A cabinet door of about 4 kg hangs between two pins, one below and one above, and swings 110° by hand. I would like the same pin in both places: 400 a year.

Below, the pin is fixed in a reamed 6 mm hole in an aluminium plate 7.9 thick, and nothing may come out underneath. The door's brass eye, 6 mm bore and 20 long, has its lower face 4.1 above that plate and rests on the pin. Above, the pin points down from a reamed 6 mm hole in an 18 mm aluminium block, whose face is 5.6 over the upper eye. If somebody pushes the open door against its stop with 100 N, the upper pin takes 440 N sideways. The hinge gets wiped with disinfectant and is never oiled.

Stainless 420 stands the wiping and is harder than the brass eye, so any wear goes to the eye. The pin is turned from bar in two chuckings: first the spigot, then the journal, held by the spigot.

The spigot is 6.028, a press fit in the 6 mm hole, and 7.5 long, so it ends inside the 7.9 plate. A 10 mm collar, 4.1 high, seats on the plate and carries the door's eye at the right height. The journal is 5.94 for a free turn and reaches 8 into the eye. At the top the same pin leaves 1.5 of lift play and still engages by 6.5.

That upper pin is the worst case. 440 N acts 8.9 from the block's face, 3.9 Nm, which gives 181 MPa in the 6 mm spigot even if the collar helps nothing. Both ends are tapered to find their holes.

The model, in FreeCAD:

```python
"""Hinge pin."""

import FreeCAD as App
import Part
from FreeCAD import Vector

PLATE, CHASSIS_Z = 7.94, 126
CHASSIS_TOP = CHASSIS_Z + PLATE
POST_L = 140
FLOOR_T = 7.94
FLOOR_Z = CHASSIS_TOP + POST_L
FLOOR_TOP = FLOOR_Z + FLOOR_T
DOOR_FRAME_Z = (306, 1062)
HINGE_D = 6
LEAF_T = 20
HINGE_JOURNAL_L = 8
HINGE_BODY = DOOR_FRAME_Z[0] - LEAF_T - FLOOR_TOP
HINGE_TIP, HINGE_ROOT, HINGE_COLLAR = HINGE_BODY + HINGE_JOURNAL_L, -7.5, 10
HINGE_JOURNAL = [(HINGE_D - 1, HINGE_TIP), (HINGE_D - 0.06, HINGE_TIP - 0.5), (HINGE_D - 0.06, HINGE_BODY), (HINGE_COLLAR, HINGE_BODY)]
HINGE_SPIGOT = [(HINGE_D - 1, HINGE_ROOT), (HINGE_D + 0.028, HINGE_ROOT + 0.8), (HINGE_D + 0.028, 0), (HINGE_COLLAR, 0)]
profile = [(0, HINGE_ROOT), *HINGE_SPIGOT, *HINGE_JOURNAL[::-1], (0, HINGE_TIP)]

points = [Vector(d / 2, 0, z) for d, z in profile]
face = Part.Face(Part.makePolygon(points + points[:1]))
part = face.revolve(Vector(0, 0, 0), Vector(0, 0, 1), 360)

result = part
Part.show(result)
```
